- Joins the bottom of an electric cylinder to the eye of its universal joint.
- All sizes from the pin's centre. The pin is 12 mm in diameter and 49 mm long. It must not turn or creep in this part, and has a groove 4.15 mm wide, 11 mm in diameter, 20.5 mm from its middle.
- The eye with its thrust washers is 28.8 mm across and has an 18 mm end radius.
- The eye's shaft widens to 36 mm at 35 mm from the pin; a fixed block face stands at 40 mm.
- The leg swings from 1° past square towards that block to 47° away from it.
- The cylinder's end plate lies 31 mm from the pin. It has a 25 mm centring bore and four M6 screws at ±20.5 mm along the pin and ±16 mm across it, reaching 14.5 mm into this part.
- Load 7.5 kN, push or pull. 180 a year.

A fork milled from C45 bar suits 180 a year, with no pattern or die to pay for. The slot is 29 mm wide, which leaves the eye 0.2 mm of side play. Its floor is 22 mm from the pin, so the eye's round end clears it by 4 mm. Each cheek is 12 mm thick, but the pin ends 2 mm short of the outside. In the cheek with the groove it bears on 5.3 mm, with 3,750 / (12 × 5.3) = 59 MPa.

The cheeks taper from a 62 mm foot to a 15 mm radius round the pin. With the leg square to the shaft, the foot reaches 31 mm towards the block and clears its face by 9 mm.

The M6 threads are 16 mm deep and rise into the cheeks, where there is metal for them; the web between is only 9 mm. A 3 mm high spigot centres the fork in the plate. An M5 set screw comes down one cheek from the tip into the pin's groove.

The part in CadQuery (millimetres):

```python
"""Clevis."""

from math import sqrt
import cadquery as cq

PITCH = {3: 0.5, 4: 0.7, 5: 0.8, 6: 1, 8: 1.25, 10: 1.5, 16: 2}
RUN_OUT = 3  # pitches drilled past a blind thread
FIT = 0.04  # play of a pilot in its seat
EDGE = 0.5  # lead-in chamfer
PIN_D = 12
FORK_W, FORK_SLOT, FORK_FILLET = 53, 29, 2.286
CLEVIS_R, CLEVIS_DROP, CLEVIS_WEB, CLEVIS_L = 15, 31, 9, 62
CHEEK = (FORK_W + FORK_SLOT) / 4  # middle of a cheek
CLEVIS_BOLTS = [(x, y) for x in (-CHEEK, CHEEK) for y in (-16, 16)]
CLEVIS_PILOT, CLEVIS_PILOT_H, CLEVIS_TAP = 25, 3, 16
GRUB = 5


def pitch_drill(d, pitch=None):
    return round(d - (pitch or PITCH[d]), 1)


def tapped(body, points, d, depth):
    """A blind thread down from each location, in a hole drilled deeper."""
    body = body.pushPoints(points).hole(d, depth)
    return body.pushPoints(points).hole(pitch_drill(d), depth + RUN_OUT * PITCH[d])


def facing(z, way=1):
    """The plane at that height, looking up or down, with the piece's own x."""
    return cq.Workplane(cq.Plane((0, 0, z), (1, 0, 0), (0, 0, way)))


def fork_cuts(body, tip, floor):
    """Slot and set screw of a fork whose pin lies along x through the origin."""
    slot = (
        cq.Workplane()
        .box(FORK_SLOT, 2 * CLEVIS_L, 2 * (tip - floor), centered=(True, True, False))
        .edges("|Y")
        .fillet(FORK_FILLET)
        .translate((0, 0, floor))
    )
    return body.cut(slot).copyWorkplane(cq.Workplane(origin=(CHEEK, 0, tip))).hole(GRUB, tip)


def clevis_tangent():
    """Where a flank of the clevis, rising from the web's corner, meets the round tip."""
    y, z = CLEVIS_L / 2, CLEVIS_WEB - CLEVIS_DROP
    far, run = y * y + z * z, sqrt(y * y + z * z - CLEVIS_R**2)
    return CLEVIS_R * (CLEVIS_R * y - run * z) / far, CLEVIS_R * (CLEVIS_R * z + run * y) / far


(y, z), half, floor = clevis_tangent(), CLEVIS_L / 2, CLEVIS_WEB - CLEVIS_DROP
clevis = (
    cq.Workplane("YZ", origin=(-FORK_W / 2, 0, 0))
    .moveTo(-y, z)
    .lineTo(-half, floor)
    .lineTo(-half, -CLEVIS_DROP)
    .lineTo(half, -CLEVIS_DROP)
    .lineTo(half, floor)
    .lineTo(y, z)
    .threePointArc((0, CLEVIS_R), (-y, z))
    .close()
    .moveTo(0, 0)
    .circle(PIN_D / 2)
    .extrude(FORK_W)
    .edges("%CIRCLE")
    .edges(cq.selectors.RadiusNthSelector(0))  # mouths of the pin hole
    .chamfer(EDGE)
)
clevis = fork_cuts(clevis, CLEVIS_R, floor)
clevis = (
    clevis.copyWorkplane(facing(-CLEVIS_DROP, -1))
    .circle((CLEVIS_PILOT - FIT) / 2)
    .extrude(CLEVIS_PILOT_H)
)
clevis = tapped(clevis, CLEVIS_BOLTS, 6, CLEVIS_TAP)

result = clevis
```
